Target for an inductive end switch on a swivel head; 600 a year, two per head.

Take the M3 screw that clamps it as the origin. The seat is flat aluminium. At the end stop, the centre of the 6.5 mm switch stands 8.9 mm along from the screw and 2 mm to the side, with its face 3.7 mm above the seat. It senses steel at up to 1.5 mm. The end stop can be trimmed by 3°, which is 1.7 mm sideways at the switch, and the cam must follow and then stay put.

A straight steel edge lies 5.1 mm behind the screw, to guide it. Ahead there are 13.9 mm of room, and to the sides 8.5 and 9 mm, including the adjustment. The moving body passes 3.7 mm above the seat. Expect coolant and chips.

The switch needs steel within 1.5 mm, yet the body that carries it must pass freely. A nose 3 mm high leaves a 0.7 mm gap, which does both.

The foot is 10 mm long, so its rear edge runs along the guide with 0.1 mm of play and keeps the cam square while it is set. It is 13 mm wide, which leaves room for 2 mm of travel either way, a little more than the 1.7 mm of trim. A countersunk slot gives that travel and sinks the screw's head into the 2 mm thick foot.

The nose is 6 mm wide, about the switch's own diameter, and joins the foot with 2.2 mm radii that an end mill leaves. All of it can be cut from the top of a C45 flat, which is then faced off its stock and nickel plated.

CAD program (FreeCAD, mm):

```python
"""Switch cam. z = 0 is its seat, the origin lies under the middle of its slot, and its nose points to +y."""

import math

import FreeCAD as App
import Part
from FreeCAD import Vector

BOTH = (1, -1)
HOUSING_END = 45.5
PLATE_T, PLATE_Z = 2, 15
CAM_Z, CAM_TRAVEL = 8.5, 2  # a cam slides so far either way, 3.6 degrees of the swivel; as drawn its switch comes on 2 degrees before the stop
CAM_FOOT_L, CAM_NOSE_Y, CAM_NOSE_W, CAM_H, CAM_R = 10, -27, 6, 1, 2.2
CAM_PLAY = 0.1

CAM_FOOT_Y = CAM_PLAY - HOUSING_END
CAM_SCREW_Y = CAM_FOOT_Y + CAM_FOOT_L / 2

PLATE_HOLE_D, PLATE_HOLE_LEAD = 3.4, 1.7  # ISO 10642 M3
CAM_FOOT_W, CAM_STEP_Y, CAM_END_Y = 2 * (PLATE_Z - CAM_Z), CAM_FOOT_L / 2, CAM_NOSE_Y - CAM_SCREW_Y


def cam_outline():
    """The face of the foot and the nose, with rounded inner corners."""
    foot_x, nose_x = CAM_FOOT_W / 2, CAM_NOSE_W / 2
    mid = CAM_R * (1 - math.sqrt(0.5))
    sides = []
    for s in BOTH:
        corner = Vector(s * foot_x, CAM_STEP_Y, 0)
        arc_start = Vector(s * (nose_x + CAM_R), CAM_STEP_Y, 0)
        arc_mid = Vector(s * (nose_x + mid), CAM_STEP_Y + mid, 0)
        arc_end = Vector(s * nose_x, CAM_STEP_Y + CAM_R, 0)
        sides.append([
            Part.makeLine(Vector(s * foot_x, -CAM_STEP_Y, 0), corner),
            Part.makeLine(corner, arc_start),
            Part.Arc(arc_start, arc_mid, arc_end).toShape(),
            Part.makeLine(arc_end, Vector(s * nose_x, CAM_END_Y, 0)),
        ])
    right, left = sides
    foot_end = Part.makeLine(Vector(-foot_x, -CAM_STEP_Y, 0), Vector(foot_x, -CAM_STEP_Y, 0))
    nose_end = Part.makeLine(Vector(nose_x, CAM_END_Y, 0), Vector(-nose_x, CAM_END_Y, 0))
    return Part.Face(Part.Wire([foot_end] + right + [nose_end] + left[::-1]))


def section(x, points):
    """A face across the slot at x, from corners (y, z)."""
    corners = [Vector(x, y, z) for y, z in points]
    return Part.Face(Part.makePolygon(corners + corners[:1]))


cam = cam_outline().extrude(Vector(0, 0, PLATE_T + CAM_H))

# the foot lies lower than the nose
cam = cam.cut(Part.makeBox(CAM_FOOT_W, CAM_FOOT_L, CAM_H, Vector(-CAM_FOOT_W / 2, -CAM_FOOT_L / 2, PLATE_T)))

# slot and its countersink
slot_r = PLATE_HOLE_D / 2
side = [(slot_r, 0), (slot_r, PLATE_T - PLATE_HOLE_LEAD), (slot_r + PLATE_HOLE_LEAD, PLATE_T)]
middle = section(-CAM_TRAVEL, side + [(-y, z) for y, z in side[::-1]])
slot = middle.extrude(Vector(2 * CAM_TRAVEL, 0, 0))
ends = []
for s in BOTH:
    half = section(s * CAM_TRAVEL, [(0, 0)] + [(-s * y, z) for y, z in side] + [(0, PLATE_T)])
    ends.append(half.revolve(Vector(s * CAM_TRAVEL, 0, 0), Vector(0, 0, 1), 180))
slot = slot.multiFuse(ends).removeSplitter()

result = cam.cut(slot).removeSplitter()
Part.show(result)
```
